Rear half of a toy robot's ball-shaped head, 100,000 a year. It meets the face on the vertical plane through both ears. Heights are from the neck's joint with the torso.

- The face's edge has a radius of 32.5 mm at height 0, 47.5 at 14, 58.5 at 48, 49 at 79.5 and closes at 101. Round each ear it follows a cone, 34 mm in radius at 43 mm out and 28.5 mm at 61.5.
- The face has 5.4 mm screw bosses at 27.5 mm each side, height 83, and 24 mm each side, height 12. They end 20 and 22 mm ahead of the joint. Screws come from behind.
- Neck tube: 21 mm, with a flange 26 mm wide, 28 mm deep and 2.1 mm thick, its underside at 1.9. It must turn with the head.
- Launcher deck: a 103 mm disc at heights 29.4 to 31, with a 1.8 mm slot 14 mm left of centre, 45 mm back.
- Ring tube: 39 mm, through the top.
- Crown: glued over the top in two halves that part where the head does. Two tabs locate the rear one, 27 mm each side: each is 3 mm wide, lies 0.5 to 2.2 mm behind the joint and reaches down to height 94.6.
- Ear caps: 50 mm, centred at height 50, with flanges behind the shell, 57.9 to 59.4 mm out.
- The torso's top, at heights -2 to -0.4, has a track right through it for a 6 mm stop, 24 mm left of the axis. The track ends square, 20 mm ahead of the axis and 20 mm behind it, which stops the head at 45 degrees each way. Below it turns the neck's gear, with its top at -2.7. The neck's clutch slips at 0.25 N m.

Launcher, neck and ear caps go in from the front, so this half holds them in open slots that the face then shuts. It is an ABS moulding with 1.6 mm walls, and every rib draws toward the joint.

Pairs of 1 mm ledges at the sides take the deck with up to 0.25 mm above and below. A 1.2 mm rib at the back enters its slot and stops it from turning. Ribs round the neck flange pass the torque from neck to head, and ribs behind the ears trap the cap flanges against the shell.

The face's bosses end well ahead of the joint. Four 8 mm tubes therefore reach forward past it and overlap each boss by 1.2 mm, which also lines up the halves. The screw heads sit deep inside, 2 mm from the bosses, so short screws do.

Half of the 6 mm stop is moulded under the head's floor, beside the neck, and the face brings the other half. It meets the track's square end at 45 degrees, where its lever is 24 x cos 45° = 17 mm, so at slip it takes 0.25 / 0.017 = 14.7 N. The clutch doesn't spare it from a hand that turns the head on past the end: 1 N m gives 59 N, which acts 1.2 mm below the root and bends this half at 59 x 1.2 / 5.1 = 14 MPa. ABS yields at about 40.

The part in FreeCAD (millimetres):

```python
"""Head back, where it sits in the robot: z = 263 is the brief's height 0, the robot faces -y, and +x is its left."""

import math
import FreeCAD as App
import Part
from FreeCAD import Vector

WALL = 1.6
DRAFT = 1.0
CLEAR, BOSS, WELL, TUBE, SEAT, SPIGOT = 2.9, 5.4, 5.4, 8.0, 2.0, 1.2  # for 2.6 tapping screws
NECK_Z = 263
EAR_Z = 313
HEAD_PROFILE = [(32.5, NECK_Z), (47.5, 277), (55, 290), (58.5, 311), (56.5, 326), (49, 342.5), (33, 356.3), (0, 364)]  # radius, z
EAR_X, EAR_R, EAR_CONE, EAR_BLEND = 61.5, 25, [(34, 43), (28.4, 62)], 2.2
HEAD_POSTS = [(x, z, joint) for u, z, joint in ((27.5, 346, 20), (24, 275, 22)) for x in (u, -u)]
CROWN_TAB_X = 27
SPIGOT_D = 21
NECK_STOP = 24
STOP_D = 6
DISC_D = 35
DECK_Z = 294
DECK_T = 1.6
# sketch planes: (x, y) up, (x, z) forward, (y, z) to the robot's left
PLAN = App.Rotation()
FRONT = App.Rotation(Vector(1, 0, 0), 90)
SIDE = App.Rotation(Vector(1, 1, 1), 120)


def rect(u0, u1, v0, v1):
    return [(u0, v0), (u1, v0), (u1, v1), (u0, v1)]


def outline(plane, points, level, grow=0.0):
    """A closed wire through the corners (u, v) at that level, moved outward by grow."""
    spots = [Vector(u, v, 0) for u, v in points]
    rings = list(zip(spots[-1:] + spots[:-1], spots, spots[1:] + spots[:1]))
    sense = math.copysign(1, sum(a.cross(b).z for a, b, _ in rings))
    corners = []
    for a, b, c in rings:
        come, go = (b - a).normalize(), (c - b).normalize()
        both = come + go
        tip = b + Vector(both.y, -both.x, 0) * (sense * grow / (1 + come.dot(go)))
        corners.append(plane.multVec(Vector(tip.x, tip.y, level)))
    return Part.makePolygon(corners + corners[:1])


def slab(plane, points, root, tip, draft=DRAFT, grow=0.0):
    """A rib, pad or pocket: the outline as given at the level tip, wider by its draft toward root."""
    wider = grow + abs(tip - root) * math.tan(math.radians(draft))
    return Part.makeLoft([outline(plane, points, root, wider), outline(plane, points, tip, grow)], True, True)


def cone(plane, at, r0, r1, root, tip):
    """A round solid along the plane's normal, with radius r0 at the level root and r1 at tip."""
    height = abs(tip - root)
    solid = Part.makeCylinder(r0, height) if r0 == r1 else Part.makeCone(r0, r1, height)
    # the seam stays on the face side of the parting
    turn = plane * App.Rotation(Vector(0, 0, 1), 214) * App.Rotation(Vector(1, 0, 0), 0 if tip > root else 180)
    solid.Placement = App.Placement(plane.multVec(Vector(at[0], at[1], root)), turn)
    return solid


def peg(plane, at, d, root, tip, draft=DRAFT):
    """A boss or hole: d across at the level tip, wider by its draft toward root."""
    return cone(plane, at, d / 2 + abs(tip - root) * math.tan(math.radians(draft)), d / 2, root, tip)


def spline(points, start, end):
    """The cubic spline through points, with these derivatives at its ends and chord lengths as its parameter."""
    chords = [(b - a).Length for a, b in zip(points, points[1:])]
    gaps = [0.0] + chords + [0.0]
    slopes = [start] + [(b - a) * (1 / h) for a, b, h in zip(points, points[1:], chords)] + [end]
    count = len(points)

    # second derivatives, from a tridiagonal system; bends[i + 1] belongs to points[i]
    ratios, bends = [0.0], [Vector()]
    for i in range(count):
        pivot = gaps[i] * (2 - ratios[-1]) + 2 * gaps[i + 1]
        ratios.append(gaps[i + 1] / pivot)
        bends.append(((slopes[i + 1] - slopes[i]) * 6 - bends[-1] * gaps[i]) * (1 / pivot))
    bends.append(Vector())
    for i in range(count, 0, -1):
        bends[i] = bends[i] - bends[i + 1] * ratios[i]

    poles = [points[0]]
    for i, p in enumerate(points):
        lean = slopes[i + 1] - (bends[i + 1] * 2 + bends[i + 2]) * (gaps[i + 1] / 6)
        poles.append(p + lean * ((gaps[i + 1] - gaps[i]) / 3) - bends[i + 1] * (gaps[i] * gaps[i + 1] / 6))
    poles.append(points[-1])
    knots = [0.0]
    for h in chords:
        knots.append(knots[-1] + h)
    curve = Part.BSplineCurve()
    curve.buildFromPolesMultsKnots(poles, [4] + [1] * (count - 2) + [4], knots, False, 3)
    return curve


def skull(wall=0.0):
    """The ball of the head, or the room inside that wall."""
    line = spline([Vector(r, 0, z) for r, z in HEAD_PROFILE], Vector(0.82, 0, 0.57), Vector(-1, 0, 0))
    length = line.length()
    spots = []
    for k in range(17):
        u = line.parameterAtDistance(length * k / 16, 0.0) if k else 0.0
        spots.append(line.value(u) + line.tangent(u)[0].cross(Vector(0, 1, 0)) * wall)
    rise = line.tangent(0.0)[0]
    foot = spots[0] + rise * ((HEAD_PROFILE[0][1] + wall - spots[0].z) / rise.z)
    crown, floor = Vector(0, 0, spots[-1].z), Vector(0, 0, foot.z)
    side = spline([foot] + spots[1:-1] + [crown], rise, Vector(-1, 0, 0))
    face = Part.Face(Part.Wire([side.toShape(), Part.makeLine(crown, floor), Part.makeLine(floor, foot)]))
    return face.rotated(Vector(0, 0, 0), Vector(0, 0, 1), -90).revolve(Vector(0, 0, 0), Vector(0, 0, 1), 360)


def half(points, wall=0.0, reach=70):
    """All of this front view behind the parting y = 0, drawn in by its draft; with wall, the room inside it."""
    return slab(FRONT, points, 1 if wall else 0, -reach, 0.6, -wall - reach * math.tan(math.radians(0.6)))


def web(points, level=0.0):
    """A rib that rises from the half shell's wall to that depth below the parting."""
    return slab(FRONT, points, -70, -level, 0.55)


def notch(points, depth):
    """A gap in a wall or rib that is open toward the parting."""
    return slab(FRONT, points, 2, -depth, 0.6)


def posts(spots):
    """Screw posts that reach past the parting, rooted in the middle of the wall. Gives the posts and their holes."""
    tubes, holes = [], []
    middle = skull(WALL / 2)
    for u, v, joint in spots:
        tip = joint + SPIGOT
        tubes.append(peg(FRONT, (u, v), TUBE, tip - 120, tip, 0.8).common(middle))
        holes += [
            peg(FRONT, (u, v), WELL, joint - 120, joint - SEAT, 0.6),
            peg(FRONT, (u, v), CLEAR, joint - 3, joint + 1, 0),
            peg(FRONT, (u, v), BOSS + 0.2, joint + 2, joint),
        ]
    return tubes, holes


def ear_cone(s, wall=0.0):
    (r0, x0), (r1, x1) = EAR_CONE
    return cone(SIDE, (0, EAR_Z), r0 - wall * 1.04 + 0.15 * wall, r1 - wall * 1.04, s * (x0 - 0.5 * wall), s * x1)


def head_form(wall=0.0):
    form = skull(wall).fuse([ear_cone(1, wall), ear_cone(-1, wall)])
    form = form.common(half(rect(-EAR_X, EAR_X, NECK_Z + 0.01, 375), wall))
    if wall:
        return form
    rims = [e for e in form.Edges if abs(e.CenterOfMass.x) > EAR_X - 0.6 and abs(e.CenterOfMass.y) > 1]
    return form.makeFillet(EAR_BLEND, rims)


def head_gaps():
    """Openings on the parting: ears, neck, the ring tube and the notches for the crown's tabs."""
    tabs = [notch(rect(s * CROWN_TAB_X - 1.6, s * CROWN_TAB_X + 1.6, 355, 366), 2.4) for s in (1, -1)]
    ears = [peg(SIDE, (0, EAR_Z), 2 * EAR_R + 0.3, s * (EAR_X - 2.8), s * 70, 0) for s in (1, -1)]
    return ears + tabs + [peg(PLAN, (0, 0), SPIGOT_D + 0.3, 255, NECK_Z + 2.8, 0), peg(PLAN, (0, 0), DISC_D + 4.3, 353, 370, 0)]


def head_shell(stands):
    """The half shell: ledges for the deck, ribs behind the ear caps and round the neck flange, and the screw posts."""
    tubes, holes = posts(HEAD_POSTS)
    for s in (1, -1):
        stands += [web(rect(s * 47, s * 55, z, z + 1)) for z in (DECK_Z - DECK_T - 1.25, DECK_Z + 0.25)]
        stands += [web(rect(s * 56.4, s * 57.5, EAR_Z + t * 23, EAR_Z + t * 33)) for t in (1, -1)]
        stands += [
            web([(s * x, NECK_Z + z) for x, z in ((11.2, 4.4), (13.25, 4.4), (13.25, 1), (14.3, 1), (14.3, 5.4), (11.2, 5.4))]),
            web(rect(s * 11.3, s * 14, NECK_Z + 1.1, NECK_Z + 5.1), 14.2),
        ]
    stop = peg(PLAN, (NECK_STOP, 0), STOP_D, NECK_Z + 1, NECK_Z - 2, 0).common(half(rect(0, 40, 250, 270)))
    shell = head_form().fuse(stop)
    shell = shell.cut(head_form(WALL).cut(stands))
    shell = shell.fuse(tubes)
    return shell.cut(holes + head_gaps()).removeSplitter()


result = head_shell([web(rect(13.4, 14.6, DECK_Z - 5, DECK_Z + 3), 45.2)])
Part.show(result)
```
